A guitar of up to 4 kg hangs from a shoulder strap on two of these, so we need 240 a year. Design the button that the strap end slips over.

It stands on a felt washer, 11 mm across, on lacquered wood. The wood behind has a 2.5 mm pilot hole for a 3.5 mm countersunk wood screw with a 7 mm head, which goes through the button's axis. Measured from the felt, the button may stand up to 12 mm high, so that the guitar still fits its case.

Strap ends are leather or webbing, 2 to 4 mm thick, with a slit that the player pushes over by hand. They must not slip off when the guitar swings; reckon with 100 N sideways in a jerk. Sweat gets on it, and it is seen.

The strap has to go on by hand and stay on, so the shape is a waist between two flanges. The head is 12.5 mm across and the waist 6.5 mm, which leaves a 3 mm lip all round to hold the slit. The head's outer edge is bevelled to help the strap over.

Between the foot's 1 mm rim and the underside of the head there are 5.5 mm, room for a 4 mm strap. The foot flares to 10 mm, just inside the felt, and spreads the sideways pull on the wood. Overall height is 9.5 mm.

A 3.7 mm bore clears the screw, and a 7 mm countersink sinks its head flush, so nothing scratches the case. All of it is round, so I turn it from brass bar and nickel-plate it against sweat.

CAD program (OpenSCAD, mm):

```openscad
// Strap button.

$fn = 96;

STRAP_L = 9.5;
STRAP_FOOT = 10;
STRAP_WAIST = 6.5;
STRAP_HEAD = 12.5;
STRAP_HOLE = 3.7;

STRAP_OUTLINE = [
    [STRAP_FOOT / 2, 0],
    [STRAP_FOOT / 2, 1],
    [STRAP_WAIST / 2, 4],
    [STRAP_WAIST / 2, STRAP_L - 3],
    [STRAP_HEAD / 2, STRAP_L - 3],
    [STRAP_HEAD / 2, STRAP_L - 1],
    [STRAP_HEAD / 2 - 1.5, STRAP_L]
];

// A round piece from [radius, z] corners.
module turned(outline) {
    rotate_extrude()
        polygon(outline);
}

turned(concat(
    [[STRAP_HOLE / 2, 0]],
    STRAP_OUTLINE,
    [[3.5, STRAP_L], [STRAP_HOLE / 2, STRAP_L - 3.5 + STRAP_HOLE / 2]]
));
```
